- Carries a robot's hand, wrist cover and forearm sleeve on the back of the forearm's turning motor.
- Datum: the motor's rear face on its axis; z here runs toward the fingers.
- Motor: 47 mm across, with a 24 mm boss, 6 high, and four M2.5 screws on a 40.5 mm circle at 45°.
- Sleeve: one M3 screw from each side, at x = ±23.5, z = 4.
- Hand and wrist cover: two M3 screws along y, at x = ±13.5, z = 26. Both hold the cover; only the one at x = 13.5 also goes through the hand.
- Room inside the wrist: x = ±25 to z = 20 and ±22 to z = 34; x = -1 to 16 and y = ±13 to z = 50; then the palm, x = -3 to 14, to z = 105.
- The hand is plastic and needs support inside the palm.
- Load: 5 kg at z = 98, in any direction.
- 200 a year.

Without support in the palm, the plastic hand would take 49 N x 72 mm = 3.5 N m on its one screw alone. So the plate continues as a metal blade into the hand.

It is one piece, milled from 6061. An 8 mm disc sits on the motor, with a 24 mm bore for the boss, counterbores for the M2.5 heads, and an M3 thread in the rim on each side for the sleeve. From it a tongue of 38 x 12 mm runs to z = 34. It passes between the motor's screws, so a key still reaches them, and holds the two threads for the wrist cover, one of which also holds the hand.

The blade is 12 mm wide and starts at x = 2, off the axis, because the palm lies to that side. It is 10 mm thick to z = 50 and 6 mm to z = 66, so the hand keeps its own wall round it. At the thin step the load gives at most 49 x 48 = 2,350 N mm on 72 mm³, or 33 MPa, against about 240 for 6061-T6.

The part in FreeCAD (millimetres):

```python
"""Wrist plate. Drawn from the elbow's axis, Z up: the motor's rear face lies at z = -132, and the fingers point to -Z."""

import math
import FreeCAD as App
import Part
from FreeCAD import Vector

LEAD_IN = 0.4
TAIL = 6
UNDER_HEAD = 1.8

# The wrist's motor, size 47
MOTOR_D, MOTOR_LENGTH, MOTOR_TAIL = 47, 68, 24
SCREW_CIRCLE, SCREW_COUNT = 40.5, 4
SCREW_CLEAR, SCREW_COUNTERBORE = 2.9, 4.8  # M2.5

BASE_DEPTH = 70  # of the elbow's fork
WRIST_Z = TAIL - MOTOR_LENGTH - BASE_DEPTH  # from the elbow
WRIST_PLATE, TONGUE, TONGUE_END = 8, 6, -166
WRIST_SCREW_X, WRIST_SCREW_Z = 13.5, -158
BLADE_X, BLADE = 2, ((10, -182), (6, -198))  # it carries the hand in its palm: thickness and end of each step


def block(x0, x1, y0, y1, z0, z1):
    return Part.makeBox(x1 - x0, y1 - y0, z1 - z0, Vector(x0, y0, z0))


def blade():
    return [block(BLADE_X, BLADE_X + thick, -TONGUE, TONGUE, end, TONGUE_END) for thick, end in BLADE]


def seat_bore(d, height):
    """A locating bore that rises from the mating face, with its lead-in."""
    face, down = Vector(0, 0, WRIST_Z), Vector(0, 0, -1)
    return [Part.makeCylinder(d / 2, height, face, down),
            Part.makeCone(d / 2 + LEAD_IN, d / 2, LEAD_IN, face, down)]


def tapped_hole(d, pitch, depth, origin, way, above=1):
    """Thread at its major diameter, the tap drill's run-out and its point."""
    core, floor = (d - pitch) / 2, depth + 3 * pitch
    start = origin - way * above
    return [Part.makeCylinder(d / 2, depth + above, start, way),
            Part.makeCylinder(core, floor + above, start, way),
            Part.makeCone(core, 0, core * math.tan(math.radians(20)), origin + way * floor, way)]


def counterbored_hole(x, y):
    """From the face under the head: clearance towards the motor, the head's room below."""
    bottom = WRIST_Z - WRIST_PLATE
    return [Part.makeCylinder(SCREW_CLEAR / 2, WRIST_PLATE + 2, Vector(x, y, bottom - 1)),
            Part.makeCylinder(SCREW_COUNTERBORE / 2, WRIST_PLATE - UNDER_HEAD + 1, Vector(x, y, bottom - 1))]


def make_wrist_plate():
    plate = Part.makeCylinder(MOTOR_D / 2, WRIST_PLATE, Vector(0, 0, WRIST_Z - WRIST_PLATE))
    tongue = block(-19, 19, -TONGUE, TONGUE, TONGUE_END, WRIST_Z)
    plate = plate.fuse([tongue] + blade()).removeSplitter()

    # Bore for the cap's boss, and screws that pass through the cap into the housing
    for cutter in seat_bore(MOTOR_TAIL, TAIL + 0.4):
        plate = plate.cut(cutter)
    for k in range(SCREW_COUNT):
        angle = 2 * math.pi * (k + 0.5) / SCREW_COUNT
        x, y = SCREW_CIRCLE / 2 * math.cos(angle), SCREW_CIRCLE / 2 * math.sin(angle)
        for cutter in counterbored_hole(x, y):
            plate = plate.cut(cutter)

    for side in (1, -1):
        origin = Vector(side * MOTOR_D / 2, 0, WRIST_Z - WRIST_PLATE / 2)
        for cutter in tapped_hole(3, 0.5, 7, origin, Vector(-side, 0, 0)):
            plate = plate.cut(cutter)

    for x in (-WRIST_SCREW_X, WRIST_SCREW_X):
        plate = plate.cut(Part.makeCylinder(1.5, 2 * TONGUE + 2, Vector(x, -TONGUE - 1, WRIST_SCREW_Z), Vector(0, 1, 0)))  # tapped M3
    return plate.removeSplitter()


result = make_wrist_plate()
Part.show(result)
```
